Design the shaft that takes drive from a hollow gearbox to a greenhouse cart's wheel and carries the wheel's load. Distances run outward from the gearbox's back face.
- Gearbox: 25 mm bore, 0 to 58, with a keyway for an 8 x 7 key; 50 N m.
- Two 6205 bearings, 66 to 81 and 85 to 100, inner rings pressed on from the gearbox end and secured there by a 25 mm circlip.
- Lip seal for 30 mm diameter, running between 101 and 108, in gritty water.
- Hub: back face at 112; a well 52.4 across and 8 deep, then a 20 mm centring bore 6 long; eight M5 screws on a circle of 40.
- Tyre centre at 113: 860 N up, and 690 N sideways at 140 mm radius.
- 60 a year.

Grit at the seal and water at the hub call for a steel that hardens and doesn't rust: 420 stainless. The shaft is turned with stock on its seats; the seal track is hardened, then all seats are ground.

The diameters grow outward, so seal, bearings and circlip go on from the gearbox end. The first length is 24.97 mm and slides through bearings and gearbox. The bearing seat is 25.01 for a press fit, ending at a shoulder. Then come the 30 mm seal track and a 52 mm head, made in one piece with the shaft. The head fills the hub's well, has eight M5 threads, and centres the hub on a 20 mm pilot.

The weakest loaded section is the grinding relief at the bearing shoulder, 24.4 mm across. It sees 860 x 0.015 + 690 x 0.14 = 110 N m, or 77 MPa in bending. The keyway is 40 mm long and 4 deep, and lies wholly inside the gearbox.

CAD program (CadQuery, mm):

```python
"""Wheel shaft, drawn outward along z from its inner end, which lies 2 mm outward of the gearbox's back face.

SHAFT_END and the places ending in _X count from the cart's middle: less 117, they are distances from the gearbox's back face.
"""

import cadquery as cq

HUB_X = 229
HUB_L = 14
HUB_FLANGE = 8
HUB_PCD, HUB_SCREW_COUNT, HUB_PILOT = 40, 8, 20
SHAFT_D, SHAFT_HEAD, SHAFT_X, SHAFT_END = 25, 52, 119, HUB_X + HUB_L
SLIDE_FIT = -0.03
PRESS_FIT = 0.01
BEARING_W = 15
BEARING_X = 183
SPACER_L = 4
OUTER_BEARING_X = BEARING_X + BEARING_W + SPACER_L
SHOULDER_X = OUTER_BEARING_X + BEARING_W
SEAL_D = 30
RELIEF_W, RELIEF_DEPTH = 2, 0.3  # at each ground shoulder
KEY_W = 8
KEY_SHAFT = 4
KEY_X, KEY_L = 146, 40
SHAFT_CLIP_SLOT = 1.3
SHAFT_CLIP_GROOVE = 23.9  # groove diameter


def shaft_profile():
    """Radius and distance from the inner end: the shank up to the head's back, and the head from its pilot inward."""
    slide, fit, track, head, pilot = (SHAFT_D + SLIDE_FIT) / 2, (SHAFT_D + PRESS_FIT) / 2, SEAL_D / 2, SHAFT_HEAD / 2, (HUB_PILOT + SLIDE_FIT) / 2
    groove = lambda r, end, width: [(r, end - width), (r, end)]
    clip, face = BEARING_X - SHAFT_CLIP_SLOT, HUB_X + HUB_FLANGE
    shank = [(slide - 1, SHAFT_X), (slide, SHAFT_X + 1), (slide, clip), *groove(SHAFT_CLIP_GROOVE / 2, BEARING_X, SHAFT_CLIP_SLOT),
             (fit, BEARING_X), (fit, SHOULDER_X - RELIEF_W), *groove(SHAFT_D / 2 - RELIEF_DEPTH, SHOULDER_X, RELIEF_W), (track - 0.6, SHOULDER_X),
             (track, SHOULDER_X + 1.6), (track, HUB_X - RELIEF_W), *groove(track - RELIEF_DEPTH, HUB_X, RELIEF_W), (head - 0.5, HUB_X), (head, HUB_X + 0.5)]
    end = [(pilot - 1, SHAFT_END), (pilot, SHAFT_END - 1), (pilot, face), (head - 0.5, face), (head, face - 0.5)]
    return ([(r, x - SHAFT_X) for r, x in steps] for steps in (shank, end))


shank, end = shaft_profile()
keyway = (
    cq.Workplane("XZ", origin=(0, SHAFT_D / 2, KEY_X - SHAFT_X))
    .slot2D(KEY_L, KEY_W, 90)
    .extrude(KEY_SHAFT)
)
shaft = (
    cq.Workplane("XZ")
    .polyline([(0, 0), *shank, *end[::-1], (0, SHAFT_END - SHAFT_X)])
    .close()
    .revolve(360, (0, 0, 0), (0, 1, 0))
    .cut(keyway)
    .copyWorkplane(cq.Workplane("XY", origin=(0, 0, SHAFT_END - SHAFT_X)))
    .polarArray(HUB_PCD / 2, 22.5, 360, HUB_SCREW_COUNT)
    .hole(5, HUB_L)
)

result = shaft
```
